Spray and ice chips from studded tyres must be kept off the gear motors and hanging leads under the tail of a rink robot, which reach from 50 mm ahead of the rear axle to 175 mm behind it. The cover goes up against two 30 mm cross tubes, 85 mm ahead of and behind the axle, with M6 threads 150 mm either side of the centre line and undersides 100 mm above the ice; it has to fit between frame plates 408 mm apart and end before a panel flange 193 mm behind the axle. It carries only its own weight and packed ice, comes off for service at about -10 °C, and is needed 20 times a year.

A flat sheet is enough, since both tubes lie at one height. HDPE stays tough in the cold, does not corrode, and sheds ice better than bare metal. It weighs about 0.7 kg and hangs from its screws, so its longest span is the 300 mm between two screws along a tube. At 6 mm it needs no ribs there: 5 kg of packed ice, spread over the pan, makes it sag about 3 mm, and it hangs 94 mm above the rink.

It is routed from sheet, so there is no tool to pay for. The pan is 388 mm wide, which leaves 10 mm to each frame plate. It runs from 125 mm ahead of the axle to 185 mm behind, past the last lead and 8 mm short of the panel's flange. The corners have a 20 mm radius, so they do not catch when the pan is offered up from below.

The four holes for the M6 screws are 9 mm wide, because of the cold. From 20 °C to -10 °C the HDPE shrinks about 1.5 mm more than the steel frame over the 300 mm between screws. The usual 6.6 mm holes would allow only 0.6 mm, so a pan taken off at the rink would not go back on; 9 mm holes allow 3 mm. The plastic is soft, so each screw needs a large washer, 18 mm across, which also covers the wider hole.

CAD program (CadQuery, mm):

```python
"""Belly pan, about the rear axle: y runs to the tail, and z = 0 is the pan's underside.

REAR_Y, TIE_Y and PAN count y from a point 595 mm ahead of the axle.
"""

import cadquery as cq

REAR_Y = 595
PLATE = 6
HUB_X = 210  # the outer face of a hub plate
TIE_Y = (REAR_Y - 85, REAR_Y + 85)
TIE_L = 2 * (HUB_X - PLATE)
PAN_BOLT_X = (-150, 150)
PAN = (470, 780, 6)  # from y, to y, thickness
PAN_HOLE = 9  # wide for M6, as the pan shrinks more than the steel frame in the cold

pan = (
    cq.Workplane("XY")
    .center(0, (PAN[0] + PAN[1]) / 2 - REAR_Y)
    .rect(TIE_L - 20, PAN[1] - PAN[0])
    .extrude(PAN[2])
    .edges("|Z")
    .fillet(20)
)

holes = (
    cq.Workplane("XY")
    .pushPoints([(x, y - REAR_Y) for x in PAN_BOLT_X for y in TIE_Y])
    .circle(PAN_HOLE / 2)
    .extrude(PAN[2])
)

result = pan.cut(holes)
```
